A robot's track wheel turns on two 6908 ball bearings (40 × 62 × 12). The bearings are pressed into the wheel's hub on the bench, and the whole hub is then slid onto a spindle that doesn't turn with it. Something must hold the inner rings apart.

- The hub's shoulders for the outer rings are 41 mm apart, with a 56 mm bore between them.
- The inner rings measure 47 mm outside.
- The spindle is 39.98 mm, with a 0.5 mm chamfer on its end. It has to find its way through blind.
- The inner rings are held between a shoulder and a circlip. Side thrust: up to 750 N.
- Nothing may rub on the turning hub.
- 120 needed each year.

Before the spindle arrives, this spacer lies loose between two bearings that are already pressed in. A plain sleeve would drop to the bottom of the 56 mm bore and block the way. I turn a collar in its middle, 55 mm across and 6 mm wide, so it can sag by only 0.5 mm. A 1 mm chamfer in each end of the bore then catches the spindle's edge. Once on the spindle it is centred by its 40.2 mm bore, and the collar stands clear of the hub.

The length is 41 mm, equal to the distance between the hub's shoulders, so neither bearing is loaded sideways. Outside the collar it is 46 mm across, just under the inner rings, and touches nothing that turns.

Its end faces have 263 mm², so 750 N is under 3 MPa. Aluminium 6061-T6 tube, turned from both ends, is ample.

The part in CadQuery (millimetres):

```python
"""Wheel spacer."""

import cadquery as cq

LEAD_IN = 0.5
WEB_X = 143  # where the first bearing starts, from the middle of the robot
WHEEL_BEARINGS = (WEB_X, 196)
C = LEAD_IN
SPACER_L = WHEEL_BEARINGS[1] - WEB_X - 12

# its collar keeps it in line in the hub
collar = (
    cq.Workplane("XY", origin=(0, 0, SPACER_L / 2 - 3))
    .circle(55 / 2)
    .extrude(6)
    .edges("%CIRCLE")
    .chamfer(C)
)

result = (
    cq.Workplane("XY")
    .circle(46 / 2)
    .extrude(SPACER_L)
    .union(collar)
    .faces(">Z")
    .workplane(origin=(0, 0, SPACER_L))
    .hole(40.2)
    .faces("<Z or >Z")
    .edges(cq.selectors.RadiusNthSelector(0))
    .chamfer(1)
)
```
